In a floor jack, two levelling links keep the saddle level. Each swings on a fixed stud that stands inward from a side plate of the frame.

- Side plate: 7.94 mm thick. The stud may pass into it but must not stand out on the far side.
- Link: 12.7 mm thick, with a 16 mm eye. Its near face runs 8.86 mm from the plate's inner face.
- The lifting arm moves past 24 mm from the plate's inner face.
- A reinforcing bar along the plate ends 11.1 mm from the stud's axis and is to be joined to the stud.
- Load: 17 kN along the link, either way, and 1.5 times that at proof. The link swings through 78° at each lift.
- Greased, indoors.
- 4,000 a year, two to a jack.

The stud is a short cantilever, so it is thickest at the root. A 22 mm collar, 8.36 mm long, stands on the plate. It gives the weld a seat, meets the end of the reinforcing bar with 0.1 mm to spare, and leaves the link 0.5 mm of side play.

Beyond the collar, a 15.9 mm journal runs in the 16 mm eye and ends level with the link's inner face, 21.56 mm from the plate. That is 2.5 mm short of the arm. The load acts 6.85 mm beyond the collar: 17 kN × 6.85 mm gives 295 MPa in the journal, or about 440 MPa at proof.

It is turned from 16MnCr5, left soft for welding and ordered to a yield of 470 MPa. A 12.7 mm shank locates it in the plate and ends flush with the outer face. The ends are chamfered for assembly.

The part in FreeCAD (millimetres):

```python
"""Link stud."""

import FreeCAD as App
import Part
from FreeCAD import Vector

SIDE = 7.94
HEAVY = 12.7
HALF = 80
INNER = HALF - SIDE
LINK_T = HEAVY
LINK_Y = 50.5
STUD_D, STUD_SHANK, STUD_FOOT = 16, 12.7, 22  # journal and collar


def rod(d, z0, z1, edge=1):
    cylinder = Part.makeCylinder(d / 2, z1 - z0, Vector(0, 0, z0))
    rims = [e for e in cylinder.Edges if isinstance(e.Curve, Part.Circle)]
    return cylinder.makeChamfer(edge, rims)


STUD_COLLAR = INNER - LINK_Y - LINK_T - 0.5

result = (
    rod(STUD_SHANK, -SIDE, 1, 0.8)
    .fuse(rod(STUD_FOOT, 0, STUD_COLLAR, 0.5))
    .fuse(rod(STUD_D - 0.1, 1, INNER - LINK_Y, 0.8))
    .removeSplitter()
)
Part.show(result)
```
